Outer side plate of a rubber track's frame; an inner plate stands parallel to it. Datum: front bogie pivot, x rearwards, z up.

- Bogie pins, 20 mm, at (0, 0) and (390, 0), in line with the inner plate. Each pin's flange takes an M5 locking screw 16.5 mm ahead of it. One bogie may carry 4.1 kN, shared by both plates.
- The bogies swing 5° each way. The heads of their roller bolts, 90 mm ahead of and behind each pivot, rise to z -3 and reach 3 mm past this plate's inner face.
- The idler's bushes, 26 mm, slide at z 68 from x -303 to -233.
- Two 60 mm square tubes from the hull end on the inner face at (-82, 77) and (475, 77).
- A grease gun reaches a valve at (-33, 68).
- A track-slider bracket takes M5 screws at (320, 89) and (380, 89).
- The recoil spring pushes the frame rearwards with up to 13.4 kN.
- The track's inner face runs at z -75, and round the idler at 95 mm radius, at full recoil too.
- Hands touch the edges; mud and stones.
- 60 a year.

Every interface lies in one plane, so this is a flat plate, laser-cut from 6 mm S355. A pin's share of 2.05 kN presses on 20 x 6 mm with only 17 MPa, and the spring's half load adds about 10 MPa over the 115 mm deep beam.

The lower edge stays high between the bogies, 8 mm above the roller bolts' heads, and drops in two lobes, 32 mm below the pivots, to leave 22 mm of metal under each pin. The idler's slot is 96 mm long and 26.4 mm high. Ahead of it only 7 mm remains, because the track comes round there: at full recoil the nose is less than 4 mm from it. A 24 mm hole lets the grease gun through.

Welding would pull the pin holes out of line, so they are reamed through both plates afterwards, and the M5 holes are tapped then too. The outline's cut edges are brushed to a 0.3 mm break for the hands.

CAD program (CadQuery, mm):

```python
"""Frame cheek, drawn with x rearwards and y up; the front bogie pivot lies at (100, 115). Y and Z in the names are this x and y."""

import cadquery as cq

SIDES = (1, -1)
EDGE_BREAK = 0.3  # brushed by hand onto the cut edges of the sheets that hands meet; with edge=0 the edges are as the laser leaves them, but reamed and tapped holes are still drawn at their nominal size, and must be cut smaller
IDLER_Y = -183
IDLER_Z = 183
BOGIE_YS = (100, 490)
BOGIE_Z = 115
BOGIE_BUSH = (20, 23, 25)
BEAM_T = 6
BEAM_TOP = 235
BEAM_LOW = 120
BEAM_FRONT = -42
BEAM_REAR = 630
BEAM_LOBE, SLOT_RIM = 32, 20  # round a bogie's pin, and ahead of the idler's foremost place
RECOIL, TAKE_UP = 50, 20  # idler's travel back and forward; forward it takes up 39 of the loop
BEAM_NOSE = TAKE_UP + SLOT_RIM  # the cheeks' noses stay inside the idler's rim at full recoil, clear of the track
SLIDE_BUSH = (26, 8, 34, 3)  # diameter, length, flange diameter, flange thickness
ADJUSTER_Y = 58
ADJUSTER_VALVE = 9
VALVE_HOLE = 24
SADDLE_Y = 450
SADDLE_TOP = 248
SADDLE_SCREW = (60, 44)
PIN_LOCK = 6.5


def outline(thick, *corners):
    """A sheet through the corners, centred on its thickness; a third number rounds that corner."""
    sheet = cq.Workplane("XY").polyline([c[:2] for c in corners]).close().extrude(thick / 2, both=True)
    for c in corners:
        if len(c) > 2:
            sheet = sheet.edges(cq.selectors.NearestToPointSelector((c[0], c[1], 0))).fillet(c[2])
    return sheet


def cheek_outline():
    lobes = [p for y in BOGIE_YS for p in ((y - 62, BEAM_LOW, 10), (y - 24, BOGIE_Z - BEAM_LOBE, 20), (y + 24, BOGIE_Z - BEAM_LOBE, 20), (y + 62, BEAM_LOW, 10))]
    slot_width = SLIDE_BUSH[0] + 0.4
    return (
        outline(BEAM_T, (BEAM_FRONT - 20, BEAM_TOP, 40), (IDLER_Y - BEAM_NOSE, IDLER_Z + 23, 16), (IDLER_Y - BEAM_NOSE, IDLER_Z - 25, 16), (IDLER_Y + 60, BEAM_LOW, 30), *lobes, (BEAM_REAR, BEAM_LOW, 20), (BEAM_REAR, BEAM_TOP, 4))
        .faces(">Z")
        .workplane(origin=(0, 0, 0))
        .center(IDLER_Y + (RECOIL - TAKE_UP) / 2 - 0.1, IDLER_Z)
        .slot2D(RECOIL + TAKE_UP - 0.2 + slot_width, slot_width)
        .cutThruAll()
    )


edge = EDGE_BREAK

cheek = cheek_outline()
if edge:
    cheek = cheek.faces("|Z").edges().chamfer(edge)

# the round holes keep sharp rims
cheek = (
    cheek.faces(">Z")
    .workplane(origin=(0, 0, 0))
    .pushPoints([(y, BOGIE_Z) for y in BOGIE_YS])
    .hole(BOGIE_BUSH[0])
    .faces(">Z")
    .workplane(origin=(0, 0, 0))
    .pushPoints([(ADJUSTER_Y + ADJUSTER_VALVE, IDLER_Z)])  # for the grease gun
    .hole(VALVE_HOLE)
    .faces(">Z")
    .workplane(origin=(0, 0, 0))
    .pushPoints(
        [(y - BOGIE_BUSH[0] / 2 - PIN_LOCK, BOGIE_Z) for y in BOGIE_YS]
        + [(SADDLE_Y + s * SADDLE_SCREW[0] / 2, SADDLE_TOP - SADDLE_SCREW[1]) for s in SIDES]
    )
    .hole(5)
)

result = cheek
```
